A 1 mm cotton band, laid half a turn over this pulley, holds back a spinning wheel's bobbin. The datum is the outer face of the bobbin's 4 mm end flange, and distances run backward from it. The hub's 42 mm boss stands out 4 mm. Three 2.2 mm screws on a 26 mm radius, with heads 1.8 high, pass through this part and the flange into the hub.

The band runs in the plane at 7 mm, and hangs straight down from the pulley to a post 45.5 mm from the axis. Another pulley, which turns at its own speed, begins at 10.1. The band brakes with 0.2 N m or more while the bobbin turns at up to about 1,040 rpm, for minutes on end. 300 a year.

Heat picks the material. A brake torque of 0.2 N m at 1,040 rpm is 0.2 x 109 = 22 W, rubbed into a narrow groove by a cotton cord. Plastic could soften there, so I use 6061 aluminium, which spreads the heat through the whole ring.

The groove's floor is 90 mm across, which puts the middle of the 1 mm band at 45.5 and lets it hang straight to the post. The groove is 2 mm wide and 2.5 deep, so the band stays in when it goes slack.

The pulley is 95 across and 9 thick, which leaves 1.1 mm to the neighbour behind. Inside 80 mm it is turned down to a web of 3.5. That saves weight and sinks the screw heads well below the rim. The bore of 42.2 centres it on the boss, and the web ends just short of the boss's end.

Bore and groove are turned in one chucking, so the band's pull stays even. The screw holes are drilled in a jig.

The part in CadQuery (millimetres):

```python
"""Brake pulley."""

import math
import cadquery as cq

REAR_Y = 338  # inner face of the rear upright
FIT = 0.2
BREAK = 0.5  # chamfer on turned edges
FLANGE_T = 4
REAR_FLANGE_Y = 316
HUB_D = 42
HUB_SCREW_R = 26
HUB_CLEAR_D = 2.4
HUB_SCREWS = [(HUB_SCREW_R * math.sin(math.radians(a)), HUB_SCREW_R * math.cos(math.radians(a))) for a in (0, 120, 240)]
BRAKE_D, BRAKE_T, BRAKE_WEB, BRAKE_RECESS_D, BRAKE_GROOVE_D, BRAKE_GROOVE_W = 95, 9, 3.5, 80, 90, 2
BAND_Y = REAR_Y - 11

BAND_AT = BAND_Y - REAR_FLANGE_Y - FLANGE_T

near, far = BAND_AT - BRAKE_GROOVE_W / 2, BAND_AT + BRAKE_GROOVE_W / 2
pulley = (
    cq.Workplane("XZ")
    .polyline([
        ((HUB_D + FIT) / 2, 0),
        (BRAKE_D / 2, 0),
        (BRAKE_D / 2, near),
        (BRAKE_GROOVE_D / 2, near),
        (BRAKE_GROOVE_D / 2, far),
        (BRAKE_D / 2, far),
        (BRAKE_D / 2, BRAKE_T - 0.3),
        (BRAKE_D / 2 - 0.3, BRAKE_T),
        (BRAKE_RECESS_D / 2 + BREAK, BRAKE_T),
        (BRAKE_RECESS_D / 2, BRAKE_T - BREAK),
        (BRAKE_RECESS_D / 2, BRAKE_WEB),
        ((HUB_D + FIT) / 2, BRAKE_WEB),
    ])
    .close()
    .revolve(360, (0, 0, 0), (0, 1, 0))
)
screw_holes = cq.Workplane("XY").pushPoints(HUB_SCREWS).circle(HUB_CLEAR_D / 2).extrude(BRAKE_WEB)
pulley = pulley.cut(screw_holes)

result = pulley
```
